The vertical ball screw of a router head hangs in a pair of sealed angular contact bearings, 15 x 32 x 9 each, and something must hold them down in their seat.

The bearings sit in an aluminium block and stand 0.3 mm proud of its top face. Their inner rings are 22 mm in diameter and turn, as does a locknut of 25 mm diameter that stands on them, 9 mm high. The block has four M4 threads on a 44 mm circle at 45 degrees to its sides. Its front edge is 30 mm from the screw's axis. A coupling turns 17.7 mm above the bearings.

When the tool is pressed down, the screw pushes up against this part with 1.4 kN, and 4.2 kN at peak. Fine dust is about. We build 50 machines a year, with one of these in each.

Only the outer ring may be touched, so the part is a flat ring. Its 27 mm bore clears the 25 mm locknut by 1 mm all round and leaves a 2.5 mm band on the 32 mm outer ring. At peak that band sees 4200 / 232 mm² = 18 MPa.

The outside is 54 mm, which stays 3 mm inside the block's front edge. Four 4.5 mm holes sit on the 44 mm circle.

The bearings stand 0.3 mm proud, so the ring pulls down on them and never bottoms on the block. It therefore bends between bearing and screws. Cut the ring in half between the screws: on each half the screws pull with 2100 N at 15.6 mm from the cut, and the bearing pushes back at 9.4 mm, a lever of 6.2 mm. The two cut sections are 13.5 mm wide. At 5 mm thick, 2100 x 6.2 / (2 x 13.5 x 5² / 6) gives about 116 MPa from the thrust, which plain S235 takes well. Tightening the screws bends the ring too, so their torque has to be limited, to 1 N m. With a torque factor of 0.2 that gives 1250 N a screw, 5 kN in all, which holds the bearings down even at peak and puts about 138 MPa in the ring. The 3 N m usual for M4 would give 15 kN and bend it for good. Each screw carries 1050 N of the peak.

A ring like this needs no turning. It is laser-cut, its holes are drilled in a jig, and it is tumbled and zinc plated.

The model, in OpenSCAD:

```openscad
// Z bearing cap.

$fn = 96;

CLEAR_M4 = 4.5;

BEARING_CAP_T = 5;
Z_MOUTH = 27;
Z_CAP_D = 54;
Z_CAP_CIRCLE = 44;

eps = 0.01;

module bolt_circle(d, angles = [45, 135, 225, 315]) {
    for (angle = angles)
        rotate([0, 0, angle])
            translate([d / 2, 0, 0])
                children();
}

module hole(d, depth) {
    translate([0, 0, -eps])
        cylinder(d = d, h = depth + 2 * eps);
}

module ring(bore, d, h) {
    difference() {
        cylinder(d = d, h = h);
        hole(bore, h);
    }
}

difference() {
    ring(Z_MOUTH, Z_CAP_D, BEARING_CAP_T);
    bolt_circle(Z_CAP_CIRCLE)
        hole(CLEAR_M4, BEARING_CAP_T);
}
```
